Clean air cools the backs of two fast scanning mirrors inside a closed metal block. Each mirror needs one nozzle through the block's wall.
- Datum: the block's outer face, depth inward. The wall is 23 mm thick, with an M8 × 1 thread for the first 20 mm and an 8 mm hole beyond.
- On the nozzle's line the swinging mirror's back stays at least 50 mm below the face; nothing may touch it.
- Supply: a soft hose, 6 mm outside and 4 mm bore, pushed on by hand, at about 0.03 bar and 13 l/min.
- The stream must reach the mirror's back without shaking the mirror.
- Fitted from outside with a spanner; neighbouring fittings leave a circle of about 14 mm.
- 400 a year.

One turned piece of 6061 serves as hose tail, screw and nozzle, so there is no extra joint to leak or work loose over the mirrors.

The tube reaches 32 mm in. That is 9 mm past the wall and at least 18 mm short of the mirror's back. It is 6 mm across, so it passes the threaded hole freely. The M8 × 1 thread is 10 mm long, with an undercut below the head so that the head seats flat.

The air enters by a 2.5 mm bore and leaves by one of 3.5 mm, which starts 2 mm below the head. The wider bore halves the speed, from about 44 to 23 m/s at 13 l/min, and calms the jet.

Outside, a 12 mm head, 4 mm high, has flats 10 mm apart for the spanner. The head fits the 14 mm circle, but an open spanner of that size is over 20 mm wide across its jaws and can't turn there. It takes a steel tube spanner, 13.5 mm outside, with a slot 10.1 mm wide and 4 mm deep across its end. That leaves (13.5 − 10.1) / 2 = 1.7 mm of steel beside each flat. Its 6 mm bore passes over the barb while the hose is off, so the neighbours can stay in. The hose grips a 4.8 mm barb, 0.8 mm larger than its bore.

The part in CadQuery (millimetres):

```python
"""Air nozzle."""

import math
import cadquery as cq

DRILL_POINT = 140
LEAD_IN = 0.5
PORT_THREAD, NOZZLE_LENGTH, NOZZLE_BARB = 8, 32, (4.8, 9)
AIR_HOSE = (6, 4)

NOZZLE_HEAD, NOZZLE_FLATS, NOZZLE_THREAD, NOZZLE_BORE, NOZZLE_MOUTH = (12, 4), 10, 12, 2.5, 3.5

barb, top = NOZZLE_BARB[0], NOZZLE_HEAD[1] + NOZZLE_BARB[1]
neck = (AIR_HOSE[1] + 0.2) / 2
drill_tip = (NOZZLE_MOUTH - NOZZLE_BORE) / 2 / math.tan(math.radians(DRILL_POINT / 2))

nozzle = (
    cq.Workplane("XZ")
    .polyline([
        (NOZZLE_MOUTH / 2, -NOZZLE_LENGTH),
        (3 - 1, -NOZZLE_LENGTH),
        (3, -NOZZLE_LENGTH + 1),
        (3, -NOZZLE_THREAD),
        (PORT_THREAD / 2 - 0.6, -NOZZLE_THREAD),
        (PORT_THREAD / 2, -NOZZLE_THREAD + 0.6),
        (PORT_THREAD / 2, -2),
        (3.25, -2),
        (3.25, 0),
        (NOZZLE_HEAD[0] / 2, 0),
        (NOZZLE_HEAD[0] / 2, NOZZLE_HEAD[1] - LEAD_IN),
        (NOZZLE_HEAD[0] / 2 - LEAD_IN, NOZZLE_HEAD[1]),
        (neck, NOZZLE_HEAD[1]),
        (neck, top - 4),
        (barb / 2, top - 4),
        (AIR_HOSE[1] / 2, top),
        (NOZZLE_BORE / 2, top),
        (NOZZLE_BORE / 2, -2 + drill_tip),
        (NOZZLE_MOUTH / 2, -2),  # the wider mouth calms the jet
    ])
    .close()
    .revolve(360, (0, 0), (0, 1))
)

# spanner flats
flats = (
    cq.Workplane("XY")
    .pushPoints([(side * NOZZLE_FLATS * 3 / 4, 0) for side in (-1, 1)])
    .rect(NOZZLE_FLATS / 2, 2 * NOZZLE_FLATS)
    .extrude(NOZZLE_HEAD[1])
)

result = nozzle.cut(flats)
```
